- Holds a satellite's battery on an inner wall and keeps its cells flat in vacuum.
- Contents: seven cells, each 27 x 100 x 70 high, with terminals, links and screws to 76.7. With sheets and two 82 x 70 end plates the row is 201 long. A protection board 10 x 60 x 50 stands at one end.
- Cell cans bulge in vacuum: the row needs at least 700 N along its length, set after loading from above.
- A silicone sheet 2 thick lies over the terminals, under a lid.
- Datum: centre of the mounting face. Wall threads M5 at (±123, ±41), through insulating washers 15 across and 4 thick.
- One M16 x 1.5 socket; a film heater 180 x 60 outside.
- Free height over the wall: 110.
- Load: 8 g along the wall on about 4.2 kg, or 330 N.
- Structure down to -10 °C. Two a year.

The 700 N is one atmosphere on a face of 100 x 70 mm, the force that the air no longer supplies. It calls for a stiff box and a way to press from outside. I mill the box from one block of 6061, with 6 mm walls and a 4 mm floor, so no seam can open under the clamp. Four M5 set screws in one end wall push on the end plate with 175 N each.

The cavity is 214 x 104 x 79. The row takes 201 of the length, and the rest holds the protection board, between the set screws. The cells have 2 mm on each side for lowering them in. The corners have a radius of 11: the 82 mm end plates clear them, and they leave metal for the lid's M3 threads.

At 83 high the rim lies 0.3 mm above what the terminals and their silicone sheet need. The socket's thread sits above the set screws. A 6 mm foot reaches 19 mm past each end to the wall's threads, so the box touches the cold structure only through the washers and screws.

The part in CadQuery (millimetres):

```python
"""Battery box."""

import cadquery as cq

CLEAR = {2: 2.4, 2.5: 2.9, 3: 3.4, 4: 4.5, 5: 5.5, 6: 6.6, 8: 9}  # clearance holes, ISO 273 medium
SCREW_LAND = 6  # a blind tapped hole goes this much past the screw's tip
GRID = 82
BATTERY = (226, 116, 83)
BATTERY_WALL = 6
BATTERY_FLOOR = 4
BATTERY_FOOT = 6
LI_CELL = (27, 100, 70)
STACK_SCREW = (35, 18)


def corners_of(x, y):
    return [(-x, -y), (x, -y), (x, y), (-x, y)]


def plate(w, h, r, height, z=0):
    """A block with rounded upright edges, standing at that height."""
    return (
        cq.Workplane("XY", origin=(0, 0, z))
        .box(w, h, height, centered=(True, True, False))
        .edges("|Z")
        .fillet(r)
    )


BATTERY_BOLTS = corners_of(1.5 * GRID, GRID / 2)
BATTERY_LID_SCREWS = corners_of(BATTERY[0] / 2 - 5, BATTERY[1] / 2 - 5)
BATTERY_PLUG_Z = 68
STACK_Z = BATTERY_FLOOR + LI_CELL[2] / 2


def make_battery_box():
    w, h, depth = BATTERY
    foot = cq.Workplane("XY", origin=(0, 0, BATTERY_FOOT))
    top = cq.Workplane("XY", origin=(0, 0, depth))
    right = cq.Workplane("YZ", origin=(w / 2, 0, 0))
    return (
        plate(3 * GRID + 18, h, 6, BATTERY_FOOT)
        .union(plate(w, h, 4, depth - BATTERY_FOOT, BATTERY_FOOT))
        .cut(plate(w - 2 * BATTERY_WALL, h - 2 * BATTERY_WALL, 11, depth - BATTERY_FLOOR, BATTERY_FLOOR))
        .copyWorkplane(foot)
        .pushPoints(BATTERY_BOLTS)
        .hole(CLEAR[5], BATTERY_FOOT)
        .copyWorkplane(top)
        .pushPoints(BATTERY_LID_SCREWS)
        .hole(3, 6 + SCREW_LAND)
        .copyWorkplane(right)
        .pushPoints([(0, BATTERY_PLUG_Z)])
        .hole(16, BATTERY_WALL + 1)
        .copyWorkplane(right)
        .pushPoints([(y, STACK_Z + z) for y, z in corners_of(*STACK_SCREW)])
        .hole(5, BATTERY_WALL + 1)
    )


result = make_battery_box()
```
